The hand of a feeding robot tilts on this part, which holds its bearings, its tilt motor and its grip. From the face toward the wrist, two 26 mm bearings, 5 mm wide, have outer faces at 0 and 15 mm; a 16 mm round tilt motor stands 28.4 mm to one side, held by M2 screws 11.5 mm either side of it, while a second motor of 10 × 12 mm passes through 28.4 mm to the other side. With the tilt motor on +x, M3 screws hold the grip's legs at (25, ±20) and (−19, 28) and 2.9 mm screws a cap at (−9, ±30); two 2.5 mm pins on the wrist, at 17.8 mm radius and 28° apart, reach 2 mm past the face and need 180° of travel, sweeping from 82° to 290° (counted from +x toward +y), with stops at least 3° beyond; an M4 home sensor at the same radius, at 45°, faces the path of a magnet on the wrist, all inside a 75.6 mm drum, with 30 N on each bearing, for 60 robots a year.

It is a round plate with a hub, so I turn it from both sides and mill and drill the rest. A diameter of 75 mm leaves 0.3 mm all round in the drum. The plate is 6 mm thick, and the hub, 31 mm across, rises to 15 mm for the second bearing. The load is light, so aluminium is chosen for weight at the arm's end.

A 16 mm hole at each side serves both motors: it pilots the round one, and the other's 10 × 12 mm section is 15.6 mm across its corners.

The stops are a groove in the wrist-side face, 3.2 mm wide and 2.5 mm deep, so the pins clear its bottom by 0.5 mm. Its arc is 28 + 180 + 2 × 3 = 214°. Its ends stop the pins without any added piece, and 3 mm of metal remains between groove and bearing.

Three 12 mm holes lighten the plate, and a threaded one takes a sensor that finds the hand's home position.

CAD program (CadQuery, mm):

```python
"""Hand plate."""

from math import cos, radians, sin
import cadquery as cq

TILT_RANGE = (-138, 42)
OVERRUN = 3
CLEAR = {1.6: 2, 2: 2.4, 3: 3.4, 4: 4.5}  # ISO 273 medium; coarse for M1.6
BEARINGS = {6802: (15, 24, 5, 17.9), 6803: (17, 26, 5, 19.9), 6805: (25, 37, 7, 28.8)}  # bore, outside, width, inner ring
LEAD_IN = 0.4
SEAT_GRIP = 0.01
SENSOR_D = 4
SMALL_MODULE, SMALL_PINION, SPINDLE_TEETH, SMALL_FACE = 0.8, 17, 54, 5
SMALL_CENTRES = SMALL_MODULE * (SPINDLE_TEETH + SMALL_PINION) / 2
PLATE_T = 6
GEAR_GAP = 1
SMALL_PILOT = 16
TILT_MOTOR_HOLES = [(0, -11.5), (0, 11.5)]
STOP_R = 17.8
STOP_D = 2.5
STOP_L = 8
WRIST_STOPS = (349, 17)
SENSOR_WAY = 45
JOINT_HUB = 31
JOINT_H = 15
PLATE_RISE = SMALL_FACE + GEAR_GAP
HAND_WHEEL_CLOCK = 135
CAP_SCREWS = [(-9, -30), (-9, 30)]
HAND_PLATE_D = 75
HAND_LIGHTENING = [(5, -28.5), (5, 28.5), (-21, -20)]
FRAME_LEGS = [(25, -20), (25, 20), (-19, 28)]


def polar(radius, angle):
    return radius * cos(radians(angle)), radius * sin(radians(angle))


def arc_slot(radius, start, end, width, depth):
    """A round-ended slot along an arc about the z axis, from z = 0 up."""
    inner, outer, middle = radius - width / 2, radius + width / 2, (start + end) / 2
    (x0, y0), (dx0, dy0) = polar(radius, start), polar(width / 2, start - 90)
    (x1, y1), (dx1, dy1) = polar(radius, end), polar(width / 2, end + 90)
    return (
        cq.Workplane("XY")
        .moveTo(*polar(outer, start))
        .threePointArc(polar(outer, middle), polar(outer, end))
        .threePointArc((x1 + dx1, y1 + dy1), polar(inner, end))
        .threePointArc(polar(inner, middle), polar(inner, start))
        .threePointArc((x0 + dx0, y0 + dy0), polar(outer, start))
        .close()
        .extrude(depth)
    )


TILT_MOTOR_SCREWS = [(SMALL_CENTRES + x, y) for x, y in TILT_MOTOR_HOLES]
STOP_GROOVE_W, STOP_GROOVE_DEPTH = STOP_D + 0.7, STOP_L - PLATE_RISE + 0.5
HAND_STOP_GROOVE = (HAND_WHEEL_CLOCK + WRIST_STOPS[0] - 360 - TILT_RANGE[1] - OVERRUN, HAND_WHEEL_CLOCK + WRIST_STOPS[1] - TILT_RANGE[0] + OVERRUN)

# The plate and the hub with its two bearing seats and their lead-ins
_, outside, width, _ = BEARINGS[6803]
bore_r = outside / 2 - 1.5
seat_r = (outside - SEAT_GRIP) / 2
plate = (
    cq.Workplane("XZ")
    .polyline([
        (bore_r, width),
        (seat_r, width),
        (seat_r, LEAD_IN),
        (seat_r + LEAD_IN, 0),
        (HAND_PLATE_D / 2, 0),
        (HAND_PLATE_D / 2, PLATE_T),
        (JOINT_HUB / 2, PLATE_T),
        (JOINT_HUB / 2, JOINT_H),
        (seat_r + LEAD_IN, JOINT_H),
        (seat_r, JOINT_H - LEAD_IN),
        (seat_r, JOINT_H - width),
        (bore_r, JOINT_H - width),
    ])
    .close()
    .revolve(360, (0, 0), (0, 1))
)

plate = plate.cut(arc_slot(STOP_R, *HAND_STOP_GROOVE, STOP_GROOVE_W, STOP_GROOVE_DEPTH))

for places, d in (([(-SMALL_CENTRES, 0), (SMALL_CENTRES, 0)], SMALL_PILOT), (HAND_LIGHTENING, 12), (TILT_MOTOR_SCREWS, 2), (FRAME_LEGS, 3),
                  (CAP_SCREWS, CLEAR[3]), ([polar(STOP_R, SENSOR_WAY)], SENSOR_D)):
    plate = plate.cut(cq.Workplane("XY").pushPoints(places).circle(d / 2).extrude(PLATE_T))

result = plate
```
